Design the closing cover under a splash-proof steering servo. Measure z up from the servo's underside and x from mid-length.

- The case above is 40.5 × 20 mm and ends at z 6.5. Its tongue hangs 0.9 mm lower, 1.05 mm in from the outside, with gaps 4.8 mm square round the screws and 7.8 mm wide at the grommet. A 0.4 mm sealing cord lies in its face, just outside the tongue.
- Four 2 mm screws enter from below at x ±17.75, y ±7.5, heads 3.8 mm across and 1.7 mm high, each with an O-ring of 0.5 mm cord. No head may stand below z 0.
- A circuit board, 16.6 mm wide from x −14 to 14, with tongues 7.4 mm wide on to x −17.6 and 16.5, has its lower face at z 3.0 and parts below it down to z 1.3. The motor's tail, 5 mm across, ends at z 2.4, x 9.95. Neither may break loose in a 1 m drop.
- A cable grommet with a neck for a 6 × 3.4 mm opening sits in the end wall at −x, up against the case.
- 30,000 a year.

The parts under the board need room down to z 1.3, so the floor is 1.1 mm thick. Walls are 1.3 mm, in injection-moulded PA6-GF30.

The screw heads stand in open corner notches whose ledges lie at z 2.3. A 1.7 mm head then ends 0.6 mm above the underside. Each ledge has a seat 0.4 mm deep, which squeezes the screw's O-ring by a fifth.

Inside the rim, a step 1 mm deep takes the case's tongue with 0.02 mm of play. The rim that remains is 1.03 mm wide and flat, and presses on the sealing cord.

For the drop, two small rests stand 0.25 mm under the board's edges and a third 0.25 mm under the motor's tail. They touch nothing in normal use, so they can't strain the solder.

The grommet's notch is open at the seam, so the grommet drops in with its lead already threaded, and the mould needs no side core. The lower outside edge is bevelled.

CAD program (CadQuery, mm):

```python
"""Bottom cover."""

import cadquery as cq

CASE_L, CASE_W, CORNER_R = 40.5, 20, 0.9
LOW_WALL = 1.3
FLOOR = 1.1
DRAFT = 0.5
SEAM_LOW = 6.5
TONGUE_H = 0.9
TONGUE_PLAY = 0.02
GLAND_IN = 1.05
SCREW_X, SCREW_Y, COLUMN_R = 17.75, 7.5, 2
SCREW_D = 2
SCREW_CLEAR = 2.2
ROOT_R = 0.25
LEDGE_Z, LEDGE_R = 2.3, 2.25
BEVEL_H, BEVEL_W = 2, 1.1
LEAD_Z = 4.5
NECK_W = 6
NECK_H = 2.8
MOTOR_CENTRES = 9.3
OUTPUT_CENTRES = 10.9
OUTPUT_X = -10.25
CENTRE_X = OUTPUT_X + OUTPUT_CENTRES
MOTOR_X = CENTRE_X + MOTOR_CENTRES
SCREW_CORD = 0.5
MOTOR_L = 18
MOTOR_Z = 22
MOTOR_BOSS_D = 5
MOTOR_TAIL = 1.6
TERMINAL_PAD = 0.2
BOARD_T = 0.8
BOARD_Z, BOARD_PLAY = MOTOR_Z - MOTOR_L - TERMINAL_PAD, 0.25  # its inner face, and the gap to its rests
SCREWS = [(sx * SCREW_X, sy * SCREW_Y) for sx in (-1, 1) for sy in (-1, 1)]


def level(z):
    return cq.Workplane("XY", origin=(0, 0, z))


def outline(z, inset=0):
    """The case's plan at height z."""
    corner = max(CORNER_R - inset, 0.4)
    return level(z).rect(CASE_L - 2 * (inset + corner), CASE_W - 2 * (inset + corner)).offset2D(corner)


def discs(z, d, places):
    return level(z).pushPoints(places).circle(d / 2)


def patch(z, x0, x1, width):
    return level(z).moveTo((x0 + x1) / 2, 0).rect(x1 - x0, width)


def corner_notches(z, radius):
    """The four open corners in which the screw heads stand."""
    return level(z).rarray(2 * (SCREW_X + 5), 2 * (SCREW_Y + 5), 2, 2).rect(10, 10).offset2D(radius)


def bottom_cover_skin():
    sections = [outline(0, BEVEL_W), outline(BEVEL_H, -0.05), outline(SEAM_LOW, -0.05)]
    bevelled = cq.Solid.makeLoft([section.val() for section in sections], True)
    return (
        outline(SEAM_LOW)
        .extrude(-SEAM_LOW, taper=DRAFT)
        .intersect(cq.Workplane(obj=bevelled))
        .cut(corner_notches(0, LEDGE_R + 0.1).extrude(LEDGE_Z, taper=2))
        .cut(discs(LEDGE_Z, SCREW_D + 2 * SCREW_CORD + 0.2, SCREWS).extrude(0.8 * SCREW_CORD))  # O-ring seats
    )


def bottom_cover_room():
    """The room for the board, the screw holes and the cable notch."""
    seat, motor_end = LEDGE_Z + 0.8 * SCREW_CORD, MOTOR_Z - MOTOR_L - MOTOR_TAIL
    room = (
        outline(SEAM_LOW, LOW_WALL)
        .extrude(FLOOR - SEAM_LOW, taper=DRAFT)
        .faces("<Z")
        .edges()
        .fillet(ROOT_R)
        .union(outline(SEAM_LOW, GLAND_IN - TONGUE_PLAY).extrude(-TONGUE_H - 0.1, taper=DRAFT))
        .cut(corner_notches(FLOOR, LEDGE_R + 0.1 + FLOOR).extrude(LEDGE_Z + 0.1, taper=1))
        .cut(discs(FLOOR, 2 * COLUMN_R + 0.3, SCREWS).extrude(SEAM_LOW - FLOOR, taper=DRAFT))
    )
    # rests that catch the board's edges and the motor in a knock
    board_rests = (
        level(FLOOR)
        .center(-5, 0)
        .rarray(1, CASE_W - 2, 1, 2)
        .rect(1, 2.6)
        .extrude(BOARD_Z - BOARD_T - BOARD_PLAY - FLOOR, taper=1)
    )
    motor_rest = patch(FLOOR, MOTOR_X - 0.4, MOTOR_X + 0.4, MOTOR_BOSS_D - 1).extrude(
        motor_end - BOARD_PLAY - FLOOR, taper=1
    )
    screw_hole = cq.Solid.makeCone(SCREW_CLEAR / 2, SCREW_CLEAR / 2 + 0.05, SEAM_LOW - seat)
    screw_holes = level(seat).pushPoints(SCREWS).eachpoint(lambda loc: screw_hole.moved(loc), True)
    cable_notch = patch(SEAM_LOW, -CASE_L / 2 - 1, LOW_WALL - CASE_L / 2 + 0.5, NECK_W + 0.04).extrude(
        LEAD_Z - NECK_H / 2 - SEAM_LOW, taper=DRAFT
    )
    return room.cut(board_rests).cut(motor_rest).union(screw_holes).union(cable_notch)


result = bottom_cover_skin().cut(bottom_cover_room())
```
